Two upright walls, 120 mm apart between centres, hang a ceiling robot's vertical base plate from its top plate; when a 30 kg load swings, each sees up to 10 kN of push or pull along its height. Measured back from the base plate's rear face and up from the shoulder axes, the base plate brings three M12 screws at heights 110, 0 and -110 and a 10 mm dowel at 55; the top plate has a 25.4 mm wide groove with its floor at height 238, three M12 screws at depths -5, 105 and 215 and a 10 mm dowel at 160; a 20 mm web between the walls, centred at depth 60, takes M8 screws at heights 85 and 122; and a connector panel at depth 240 takes M6 screws at heights 135 and 190. The robot hangs from existing beams, so mass counts, and 100 walls are needed a year.

Nearly every neighbour screws into an edge, so the threads set the thickness: 25 mm leaves 6.5 mm beside an M12 and slips into the 25.4 mm groove. Strength is no issue. The front upright is 85 mm wide, and 10,000 N / (85 × 25) is 5 MPa. The base plate pulls at the front edge, 42.5 mm off the upright's middle, so bending adds up to 10,000 × 42.5 / (25 × 85² / 6), or 14 MPa. That makes 19 MPa in all, and 6061-T6 yields at about 240 MPa.

That allows 6061 aluminium with a large window, which leaves a rear strut about 34 mm wide running down to the foot. The front top screw sits 5 mm ahead of the base plate's rear face, so the wall reaches forward in a nose that deepens towards that screw's thread.

The outline and window are milled from plate, with 20 mm radii in the window. The edges are then drilled and tapped in a jig. All edge holes lie on the mid-plane and the web holes go right through, so one piece serves left and right.

The model, in CadQuery:

```python
"""Side wall."""

import cadquery as cq

PITCH = {4: 0.7, 6: 1.0, 8: 1.25, 10: 1.5, 12: 1.75, 16: 1.5}
CLEARANCE = {4: 4.5, 6: 6.6, 8: 9, 10: 11, 12: 13.5, 16: 17.5}
LEAD_IN = 0.5
MOUNT_ROWS = (110, 0, -110)
PLATE_DOWEL, PLATE_DOWEL_V, PLATE_DOWEL_DEPTH = 10, 55, 16
CEILING_V = 260
TOP_T = 25
GROOVE = 3
TOP_SCREWS, TOP_DOWEL = (-5, 105, 215), 160
WALL_T = 25
WALL_TOP = CEILING_V - TOP_T + GROOVE
WALL_NOSE, WALL_THROAT, WALL_THROAT_R = (-63, 224), 188, 35
WALL_BACK, WALL_KNEE, WALL_FOOT = 240, 90, (60, -135)
WINDOW, WINDOW_R = ((85, 185), (205, 185), (205, 100), (85, -50)), 20
WEB_DEPTH = 60
WEB_ROWS = (85, 122)
PANEL_SCREW_ROWS = (135, 190)


def core(size):
    """The tap drill of a metric thread."""
    return round(size - PITCH[size] + 0.001, 1)


def drilled_depth(size, depth):
    return depth + 3 * PITCH[size]


def tapped_holes(body, face, points, size, depth):
    return (
        body.copyWorkplane(face)
        .pushPoints(points).hole(size, depth)
        .pushPoints(points).hole(core(size), drilled_depth(size, depth))
    )


def seat(body, face, point, d, depth):
    return body.copyWorkplane(face).pushPoints([point]).cskHole(d, d + 2 * LEAD_IN, 90, depth)


def corner(x, y):
    return cq.selectors.NearestToPointSelector((x, y, 0))


front = cq.Workplane("ZY")
top = cq.Workplane("ZX", origin=(0, WALL_TOP, 0))
back = cq.Workplane("YZ", origin=(WALL_BACK, 0, 0))
side = cq.Workplane("XY", origin=(0, 0, WALL_T / 2))

wall_window = (
    cq.Workplane("XY", origin=(0, 0, -WALL_T / 2))
    .polyline(WINDOW).close()
    .extrude(WALL_T)
    .edges("|Z").fillet(WINDOW_R)
)

wall = (
    cq.Workplane("XY", origin=(0, 0, -WALL_T / 2))
    .polyline([(0, WALL_FOOT[1]), WALL_FOOT, (WALL_BACK, WALL_KNEE), (WALL_BACK, WALL_TOP),
               (WALL_NOSE[0], WALL_TOP), WALL_NOSE, (0, WALL_THROAT)])
    .close()
    .extrude(WALL_T)
    .edges(corner(*WALL_FOOT)).fillet(WINDOW_R)
    .edges(corner(WALL_BACK, WALL_KNEE)).fillet(WINDOW_R)
    .edges(corner(0, WALL_THROAT)).fillet(WALL_THROAT_R)
    .cut(wall_window)
)

wall = wall.copyWorkplane(side).pushPoints([(WEB_DEPTH, v) for v in WEB_ROWS]).hole(CLEARANCE[8])

wall = tapped_holes(wall, front, [(0, v) for v in MOUNT_ROWS], 12, 26)
wall = tapped_holes(wall, top, [(0, depth) for depth in TOP_SCREWS], 12, 24)
wall = tapped_holes(wall, back, [(v, 0) for v in PANEL_SCREW_ROWS], 6, 15)

wall = seat(wall, front, (0, PLATE_DOWEL_V), PLATE_DOWEL, PLATE_DOWEL_DEPTH)
wall = seat(wall, top, (0, TOP_DOWEL), PLATE_DOWEL, PLATE_DOWEL_DEPTH)

result = wall
```
